This is the inner shell of a small electronics box on a rail trolley; 10 a year. Datum: the middle of the floor's lower front edge.

- Two side panels, 181 mm long, close it. Their inner faces are 172 mm apart, each with M4 screws 22 and 159 mm back, 16 and 131 mm up.
- A lid lies 146.5 mm up, on a foam seal squeezed to 2 mm. Its four M4 screws are 22 and 159 mm back, 66 mm either side.
- On the floor: a controller, 110 × 70 × 45, centred 90 back and 28 left, and a sensor, 56 × 42 × 24, 90 back and 45 right. Each has two M4 threads underneath, 10 mm in from its front left and rear right corners. Both go in from above.
- Front wall: a flanged socket, 17 mm hole, M3 screws on a 20 mm square, 54 right and 118 up.
- Rear wall: an M20 cable gland, 28 left and 116 up.

The contents weigh 0.6 kg. All screws go in from outside.

One folded piece of 1.5 mm 5052 makes the floor and both end walls; the sides stay open for the panels. That needs no welding and no tooling.

Each end wall has returns 32 mm wide at its sides and top. They stiffen it, and give panels and lid a flat to be screwed to. The sheet is too thin to tap, so 5.4 mm holes take M4 press nuts: eight in the sides, four on top.

The return's width comes from the controller. Between the top returns 181 − 64 = 117 mm stays open, and the controller is 110 mm long, so it drops in with 3 mm in front and 4 mm behind.

The side returns' outer faces are 172 mm apart, to meet the panels. The top is at 144.5 mm, which leaves the seal its 2 mm. Inside bends are 1.5 mm, and the side returns stop short of floor and top so that the corners can be folded; one fold needs a gooseneck punch. The gland's hole is 20.3 mm.

The part in build123d (millimetres):

```python
"""Laser box body."""

import math
from build123d import *

X, Y, Z = Vector(1, 0, 0), Vector(0, 1, 0), Vector(0, 0, 1)
SIDES = (-1, 1)
BASE = (Align.CENTER, Align.CENTER, Align.MIN)
CUT = Mode.SUBTRACT
CLEAR = {3: 3.4, 4: 4.5, 5: 5.5, 6: 6.6, 8: 9, 10: 11}
CLINCH = {3: (4.2, 6.3, 1.5), 4: (5.4, 7.9, 2), 5: (6.4, 8.7, 2), 6: (8.7, 11, 4), 8: (10.5, 12.7, 5.5), 10: (14, 17.4, 7.5)}  # hole, body, height
BEND_R = {1.5: 1.5, 2: 2.5, 3: 4, 4: 5}  # inside radius for each sheet
GLAND_HOLE = 20.3
SEAL_GAP = 2
BOX_T = 1.5
LASER_BOX = (181, 175, 148)
LASER_RIM = 32
LASER_SCREW_IN = 22
LASER_SCREW_Z = (16, 131)
LASER_LID_Y = 66
SOCKET_AT, SOCKET_PITCH, SOCKET_HOLE, LASER_GLAND_AT = (54, 118), 20, 17, (-28, 116)
CONTROLLER_AT = (90, -28)
CONTROLLER = (110, 70, 45)
IMU_AT, IMU = (90, 45), (56, 42, 24)


def sin(degrees):
    return math.sin(math.radians(degrees))


def cos(degrees):
    return math.cos(math.radians(degrees))


def corners(length, width, centre=(0, 0)):
    return [(centre[0] + a * length / 2, centre[1] + b * width / 2) for a in SIDES for b in SIDES]


def unit_holes(size, centre=(0, 0)):
    """The two fixing holes under a bought case, across its diagonal."""
    return [(centre[0] + s * (size[0] / 2 - 10), centre[1] + s * (size[1] / 2 - 10)) for s in SIDES]


def slab(x0, x1, y0, y1, z0, z1, mode=Mode.ADD):
    with Locations(((x0 + x1) / 2, (y0 + y1) / 2, (z0 + z1) / 2)):
        Box(abs(x1 - x0), abs(y1 - y0), abs(z1 - z0), mode=mode)


def rods(points, way, d, length, mode=Mode.ADD):
    with Locations(*[Plane(Vector(point), z_dir=way) for point in points]):
        Cylinder(d / 2, length, align=BASE, mode=mode)


def holes(points, way, d, depth):
    rods(points, way, d, depth, CUT)


def through(points, way, d, depth=70):
    holes([Vector(point) - way * (depth / 2) for point in points], way, d, depth)


def flange(root, way, up, width, height, t, angle=90, wing=0, radius=None):
    """Folds a flange toward up. root: the middle of the edge where the flat ends, on its inside face;
    way: outward in the flat; height: over the outside; wing: widens it past the bend."""
    r = radius or BEND_R[t]
    plane = Plane(Vector(root), x_dir=way, z_dir=way.cross(up))

    def spot(reach, turn, on=0):
        return reach * sin(turn) + on * cos(turn), r - reach * cos(turn) + on * sin(turn)

    with BuildSketch(plane) as bend:
        with BuildLine():
            for reach in (r, r + t):
                ThreePointArc(spot(reach, 0), spot(reach, angle / 2), spot(reach, angle))
            for turn in (0, angle):
                Line(spot(r, turn), spot(r + t, turn))
        make_face()
    extrude(bend.sketch, width / 2, both=True)
    straight = height - r - t
    with BuildSketch(plane) as leg:
        Polygon(spot(r, angle), spot(r + t, angle), spot(r + t, angle, straight), spot(r, angle, straight), align=None)
    extrude(leg.sketch, width / 2 + wing, both=True)


BOX_BEND = BEND_R[BOX_T] + BOX_T
LASER_SIDE_AT = [(x, z) for x in (LASER_SCREW_IN, LASER_BOX[0] - LASER_SCREW_IN) for z in LASER_SCREW_Z]
LASER_LID_AT = corners(LASER_BOX[0] - 2 * LASER_SCREW_IN, 2 * LASER_LID_Y, (LASER_BOX[0] / 2, 0))

length, width, height = LASER_BOX
half, top = width / 2 - BOX_T - BOX_BEND, height - BOX_T - SEAL_GAP - BOX_BEND
with BuildPart() as body:
    slab(BOX_BEND, length - BOX_BEND, -half, half, 0, BOX_T)
    for way, face in ((-X, BOX_T), (X, length - BOX_T)):
        flange((face - way.X * BEND_R[BOX_T], 0, BOX_T), way, Z, 2 * half, top, BOX_T)
        flange((face, 0, top), Z, -way, 2 * half, LASER_RIM, BOX_T)
        for s in SIDES:
            flange((face, s * half, (top + BOX_BEND) / 2), Y * s, -way, top - BOX_BEND - 4, LASER_RIM, BOX_T)
    through([(x, 0, z) for x, z in LASER_SIDE_AT], Y, CLINCH[4][0], width)
    holes([(x, y, top) for x, y in LASER_LID_AT], Z, CLINCH[4][0], BOX_BEND)
    holes(unit_holes(CONTROLLER, CONTROLLER_AT) + unit_holes(IMU, IMU_AT), Z, CLEAR[4], BOX_T)
    holes([(0, *SOCKET_AT)], X, SOCKET_HOLE, BOX_T)
    holes([(0, y, z) for y, z in corners(SOCKET_PITCH, SOCKET_PITCH, SOCKET_AT)], X, CLEAR[3], BOX_T)
    holes([(length, *LASER_GLAND_AT)], -X, GLAND_HOLE, BOX_T)

result = body.part
```
